- Front rim of an incubator's chamber. It joins the liner's edges and carries the inner glass door.
- Datum: floor, middle of the case front; x right, z up, in mm. The front face lies 10 mm behind the case front; everything is centred on z 970.
- Chamber walls, 470 x 1620 inside, end on its rear face.
- With the liner attached, it enters the shell through a 540 x 1646 doorway.
- Plastic trim: a 4.5 mm wide foot lies on the front face, outside a 530 x 1636 line.
- Glass seal: 9 mm strip, inner edges 464 x 1560.
- Hinge posts: M4 screws at x 249; z 197.2, 208.2, 917.2, 928.2, 1732.1, 1743.1. Catch: 5 mm shoulder screw at (-250, 1137), M4 stop screw at (-261, 1137). All enter tapped plates behind.
- Glass: 0.484 x 1.584 m x 4 mm, 75 N.
- 3 to 70 °C, condensation, 70% ethanol; 400 a year.

The glass seal needs one flat, unbroken face, so the rim is a single ring laser cut from 0.8 mm sheet. Flanges folded from the separate liner panels would meet in four joints under the seal. 304 stainless withstands condensation and ethanol.

The outside is 539 x 1645 mm. It passes the shell's doorway with 0.5 mm on each side and ends level with the trim's foot, so the foot is fully supported. The catch's tapped plate, glued on behind before the liner goes in, spans x -271 to -240, though: it sticks out 1.5 mm past the rim and hits the doorway's edge by 1 mm when the liner is pushed straight in. The brief fixes both of the catch's screws, so the plate can't move inward. Its designer is asked to make its outer end 1.5 mm shorter, to x -269.5. It then ends level with the rim and passes the doorway with the same 0.5 mm, and 8.5 mm of plate remains beyond the stop screw's centre. The rim itself needs no change for this. The opening is 464 x 1560 mm, flush with the seal's inner edge, with 2 mm corner radii. This leaves 37.5 mm of sheet at each side for seal, hinges and catch.

The glass weighs 75 N and, with its hinges 1,440 mm apart, pulls sideways with 75 x 249 / 1440 = 13 N at the top one. Thin sheet can't hold M4 threads, so the screws pass 4.5 mm holes into the plates behind. The catch's hole is 5.5 mm, so that its screw's shoulder goes through and seats on the plate.

The model, in FreeCAD:

```python
"""Liner frame."""

import FreeCAD as App
import Part
from FreeCAD import Vector

SKIN = 0.8
PLATE = 4
PASS = 4.5
FLOOR = 160
CEILING = 1780
MIDDLE = (FLOOR + CEILING) / 2
REBATE, REBATE_SIZE, OPENING = 10, (530, 1636), (464, 1560)  # the front steps back to the liner's frame
BREAK_FOOT = 4.5
LINER_Y = REBATE + SKIN
HINGE = (249, -11)
HINGE_PITCH = 720
LEAF_H = 40
HINGE_Z = [MIDDLE + k * HINGE_PITCH for k in (-1, 0, 1)]
POST_SCREWS = (-21, -32)
CATCH = (-250, 1137)
STOP_R = POST_SCREWS[0] - POST_SCREWS[1]
DOWN = -1
POSTS = [(z - turn * (LEAF_H / 2 + gap), turn) for z, turn, gap in zip(HINGE_Z, (1, 1, DOWN), (0.8, 0.8, 1.1))]
POST_HOLES = [(HINGE[0], post_z + turn * z) for post_z, turn in POSTS for z in POST_SCREWS]
CATCH_HOLES = [CATCH, (CATCH[0] - STOP_R, CATCH[1])]


def slab(span, size, r=0):
    """A rectangle about the middle of the front, with its corners rounded to r."""
    width, height = size
    corner = Vector(-width / 2, span[0], MIDDLE - height / 2)
    box = Part.makeBox(width, span[1] - span[0], height, corner)
    if r:
        corners = [e for e in box.Edges if e.BoundBox.XLength < 1 and e.BoundBox.ZLength < 1]
        box = box.makeFillet(r, corners)
    return box


def pierce(at, size, places):
    """Holes through the sheet that lies at this coordinate."""
    return [Part.makeCylinder(size / 2, 2 * PLATE, Vector(x, at - PLATE, z), Vector(0, 1, 0)) for x, z in places]


def rebate(margin):
    return tuple(size + 2 * margin for size in REBATE_SIZE)


plate = slab((REBATE, LINER_Y), rebate(BREAK_FOOT))
plate = plate.cut(slab((REBATE - PLATE, REBATE + PLATE), OPENING, r=2))
holes = pierce(REBATE, 5.5, CATCH_HOLES[:1])
holes += pierce(REBATE, PASS, CATCH_HOLES[1:] + POST_HOLES)
plate = plate.cut(holes)

result = plate
Part.show(result)
```
